- Closes the underside of a quadcopter's rotor pod, so that fingers stay out of the gears. The large wheel should remain visible, and air must get out past the motor's lower end.
- Datum: the pod's flat underside, on the rotor axis; x points outward, depths downward.
- Pod outline there: a 14.5 mm radius about x = -0.9 and a 6.2 mm radius about x = -11.6, joined by tangents. A rim 0.8 mm deep stands 1.4 mm inside it, outboard of x = -7.
- Wheel: 16.3 mm across, down to 3.9 mm. Motor shaft at x = -9.15, down to 5.2 mm.
- A fixed strap under the wheel reaches 5.6 mm down. Its 3.1 mm boss at x = -4.6 ends at 6.1 mm and has a 1.1 mm pilot hole for a 1.4 mm screw.
- It must come off for cleaning.
- 400,000 a year, four a craft.

This is a light cover with a visible outside, so I mould it in white ABS with a 0.95 mm wall. It starts on the pod's outline and tapers to a foot 6.6 mm down, which leaves 0.05 mm under the strap. The pod's rim centres it.

The strap's boss is the only solid thing to screw to, so one screw at x = -4.6 holds the cup. A 5 mm boss stands 1.5 mm out of the foot there to make room for the head. Inside, a 3.2 mm socket fits over the strap's boss, and 0.9 mm of plastic is left under the screw head.

Three curved slots in the foot, 1.5 mm wide, show the wheel and are too narrow for a finger. Three more, 1.7 mm wide, run over the edge of the nose beside the motor shaft and let the air out. Because they cross the edge, the mould forms them without slides. The floor's inside corner is rounded 0.5 mm.

The part in CadQuery (millimetres):

```python
"""Gear cup. Heights run upward from 7.4 mm above the pod's flat underside, which therefore lies at z = -7.4."""

import math
import cadquery as cq

DRAFT = 1
PLAY = 0.1
CORNER = 0.5
SMALL_CLEAR = 1.55
SMALL_WELL = 3.0
SMALL_BOSS = 3.1
POD_FLOOR, CUP_FOOT = -7.4, -14
CUP = [(POD_FLOOR, -0.9, 14.5, -11.6, 6.2), (-10.4, -1.5, 13.4, -11.6, 5.6), (-12.8, -2.1, 12.4, -11.7, 5.1), (CUP_FOOT, -2.3, 11.7, -11.7, 4.6)]
CUP_WALL = 0.95
CUP_SLOT_R, CUP_SLOT_WIDE, CUP_SLOTS = 7.8, 1.5, ((-42, 84), (80, 68), (212, 68))
CUP_NOSE_X, CUP_VENT_R, CUP_VENT_ANGLES, CUP_VENT_TOP, CUP_VENT_D = CUP[-1][3], 3.6, (122, 180, 238), -12.4, 1.7
CUP_SCREW_X, CUP_SCREW_SEAT, CUP_BOSS_D, CUP_BOSS_END = -4.6, -14.4, 5, -15.5


def post(d, z0, z1, draft=DRAFT):
    """A round of diameter d at z0 that narrows toward z1 by the draft; a negative draft widens it."""
    r0, r1 = d / 2, d / 2 - abs(z1 - z0) * math.tan(math.radians(draft))
    return (
        cq.Workplane("XZ")
        .polyline([(0, z0), (r0, z0), (r1, z1), (0, z1)])
        .close()
        .revolve(360, (0, 0), (0, 1))
    )


def drop(z, x, r, nose_x, nose_r):
    """A pod's outline at one height: the round, the nose and their two tangents."""
    sin = (r - nose_r) / (x - nose_x)
    cos = math.sqrt(1 - sin * sin)
    a, b = (x - r * sin, r * cos), (nose_x - nose_r * sin, nose_r * cos)
    return (
        cq.Workplane("XY", origin=(0, 0, z))
        .moveTo(a[0], -a[1])
        .threePointArc((x + r, 0), a)
        .lineTo(*b)
        .threePointArc((nose_x - nose_r, 0), (b[0], -b[1]))
        .close()
        .val()
    )


def pod_form(rows, inset=0):
    """A cup, solid, from its open side to its closed one; with an inset, the room in it."""
    sections = []
    for k, row in enumerate(rows):
        before, after = rows[max(k - 1, 0)], rows[min(k + 1, len(rows) - 1)]
        lean = math.atan2(before[2] - after[2], abs(after[0] - before[0])) * (k > 0)
        z, x, r, nose_x, nose_r = row
        sections.append(drop(z + inset * math.sin(lean), x, r - inset * math.cos(lean), nose_x, nose_r - inset))
    form = cq.Workplane(obj=cq.Solid.makeLoft(sections))
    if inset:
        end = rows[-1][0] + inset
        form = form.intersect(
            cq.Workplane("XY", origin=(0, 0, end)).box(60, 60, 20, centered=(True, True, False))
        )
    return form


def pod_room(rows, wall):
    """The room in a cup, rounded where its wall meets its floor."""
    return pod_form(rows, wall).faces("<Z").edges().fillet(CORNER)


def arc_slot(x, r, start, sweep_angle, wide):
    """A round-ended slot along an arc about (x, 0), through the cup's foot."""

    def at(radius, angle):
        return (x + radius * math.cos(math.radians(angle)), radius * math.sin(math.radians(angle)))

    end, middle = start + sweep_angle, start + sweep_angle / 2
    inner, outer = r - wide / 2, r + wide / 2
    cap = math.degrees(wide / 2 / r)
    # the tip of each end lies half a width along the tangent
    tip_r, tip_angle = math.hypot(r, wide / 2), math.degrees(math.atan(math.radians(cap)))
    return (
        cq.Workplane("XY", origin=(0, 0, CUP_FOOT - 1))
        .moveTo(*at(outer, start))
        .threePointArc(at(outer, middle), at(outer, end))
        .threePointArc(at(tip_r, end + tip_angle), at(inner, end))
        .threePointArc(at(inner, middle), at(inner, start))
        .threePointArc(at(tip_r, start - tip_angle), at(outer, start))
        .close()
        .extrude(6)
    )


def cup_vent(angle):
    """One of the slots that run over the edge of a cup's nose."""
    return (
        cq.Workplane("XY", origin=(CUP_NOSE_X, 0, CUP_VENT_TOP))
        .transformed(rotate=(0, 0, angle))
        .center(CUP_VENT_R + 2, 0)
        .slot2D(4 + CUP_VENT_D, CUP_VENT_D)
        .extrude(CUP_FOOT - CUP_VENT_TOP - 1)
    )


def make_gear_cup():
    foot_x = CUP[-1][1]
    screw = (CUP_SCREW_X, 0, 0)
    cup = (
        pod_form(CUP)
        .cut(pod_room(CUP, CUP_WALL))
        .union(post(CUP_BOSS_D, CUP_BOSS_END, CUP_FOOT, -12).translate(screw))
        .cut(post(SMALL_WELL, CUP_SCREW_SEAT, CUP_BOSS_END - 1, -DRAFT).translate(screw))
        .cut(post(SMALL_BOSS + PLAY, CUP_SCREW_SEAT + 0.9, CUP_FOOT + 2, -DRAFT).translate(screw))
        .cut(post(SMALL_CLEAR, CUP_BOSS_END, CUP_FOOT + 2, 0).translate(screw))
    )
    for start, sweep_angle in CUP_SLOTS:
        cup = cup.cut(arc_slot(foot_x, CUP_SLOT_R, start, sweep_angle, CUP_SLOT_WIDE))
    for angle in CUP_VENT_ANGLES:
        cup = cup.cut(cup_vent(angle))
    return cup


result = make_gear_cup()
```
